Under the floor of a tilting cab, two bearing blocks must be fixed to the frame, and this part ties them in. From the joint's centre, the frame's two cross beams have their inner faces at x ±120 mm and run on to y ±340. Each block has a foot 46 × 124 mm, centred at x ±73, with screws M10 at x ±60 and ±86, y ±51, and 8 mm dowels at x ±73, y ±51. The screws come from below and reach 13 mm past the foot, the dowels 12 mm. The floor sheet lies 32 mm above the feet. Each block pushes up with 18 kN, and 13 kN acts sideways 70 mm below. Five a year.

The plate bridges the 240 mm between the beams, so that is its width, and it is welded to both. Each block pushes 47 mm from a beam: 18 kN × 47 mm = 0.85 kN m. Along the 300 mm length, less two 10 mm holes, a 15 mm plate has 10,500 mm³, which gives 81 MPa. The sideways force also twists a block by 13 × 0.07 = 0.91 kN m. With the plate's edges taken as free to turn, that brings it to about 150, against 235 for S235.

Fifteen millimetres also takes the full reach of screws and dowels, and leaves 17 mm under the floor.

The outline is laser cut. The M10 threads and dowel holes come after welding, in a jig, because weld shrinkage would move them and the two bearings must share one axis. The seats are masked when the frame is painted, so the blocks stand on bare steel.

The part in build123d (millimetres):

```python
"""Centre plate. z = 0 is its underside, where the blocks' feet bear, 70 mm above the joint's centre."""

import math
from functools import cache
from build123d import *

BLOCK_T = 46
BLOCK_IN = 50
BLOCK_SCREW = 51
BLOCK_ROW = 13
DOWEL_D = 8
JOINT_PLATE_T = 15
BLOCK_DOWELS = [(a * BLOCK_SCREW, b * (BLOCK_IN + BLOCK_T / 2)) for b in (-1, 1) for a in (-1, 1)]
BLOCK_SCREWS = [(x, y + s * BLOCK_ROW) for x, y in BLOCK_DOWELS for s in (-1, 1)]
BEAM_W = 50
CAB_X1 = 808
CROSS_BEAM_X = (-145, 145, CAB_X1 - BEAM_W / 2, -480)  # middles of the frame's cross beams; the plate lies between the first two
CUT = Mode.SUBTRACT


def sin(degrees):
    return math.sin(math.radians(degrees))


def tan(degrees):
    return math.tan(math.radians(degrees))


def outline(*points):
    """A face through (x, y); (x, y, r) is a rounded corner, and (x, y, "arc") lies on an arc between its neighbours."""
    spots, path = [Vector(*p[:2]) for p in points], []
    for k, p in enumerate(points):
        if len(p) < 3 or not p[2] or p[2] == "arc":
            path.append((spots[k], p[-1] == "arc"))
            continue
        back, on = (spots[k - 1] - spots[k]).normalized(), (spots[(k + 1) % len(spots)] - spots[k]).normalized()
        half = back.get_angle(on) / 2
        crown = spots[k] + (back + on).normalized() * (p[2] / sin(half) - p[2])
        path += [(spots[k] + back * (p[2] / tan(half)), False), (crown, True), (spots[k] + on * (p[2] / tan(half)), False)]
    edges = []
    for k, (spot, on_arc) in enumerate(path):
        after, next_on_arc = path[(k + 1) % len(path)]
        if on_arc:
            edges.append(Edge.make_three_point_arc(path[k - 1][0], spot, after))
        elif not next_on_arc and (after - spot).length > 1e-6:
            edges.append(Edge.make_line(spot, after))
    face = Face(Wire(edges))
    return face if face.normal_at().Z > 0 else -face


def rect(x0, x1, y0, y1, r=0):
    return outline((x0, y0, r), (x1, y0, r), (x1, y1, r), (x0, y1, r))


def oblong(w, h, r=0, x=0, y=0):
    return rect(x - w / 2, x + w / 2, y - h / 2, y + h / 2, r)


def disc(d, x=0, y=0):
    return Face(Wire.make_circle(d / 2, Plane((x, y, 0))))


def slab(faces, z0, z1, on=Plane.XY, mode=Mode.ADD):
    """Extrudes one face or several from z0 to z1 above a plane."""
    faces = faces if isinstance(faces, list) else [faces]
    extrude([on.offset(z0) * face for face in faces], z1 - z0, dir=on.z_dir, mode=mode)


def holes(points, d, z0, z1, on=Plane.XY):
    slab([disc(d, *p) for p in points], z0, z1, on, CUT)


@cache
def make_centre_plate():
    with BuildPart() as part:
        slab(oblong(2 * CROSS_BEAM_X[1] - BEAM_W, 300, 4), 0, JOINT_PLATE_T)
        holes([p[::-1] for p in BLOCK_SCREWS], 10, 0, JOINT_PLATE_T)
        holes([p[::-1] for p in BLOCK_DOWELS], DOWEL_D, 0, JOINT_PLATE_T)
    return part.part


result = make_centre_plate()
```
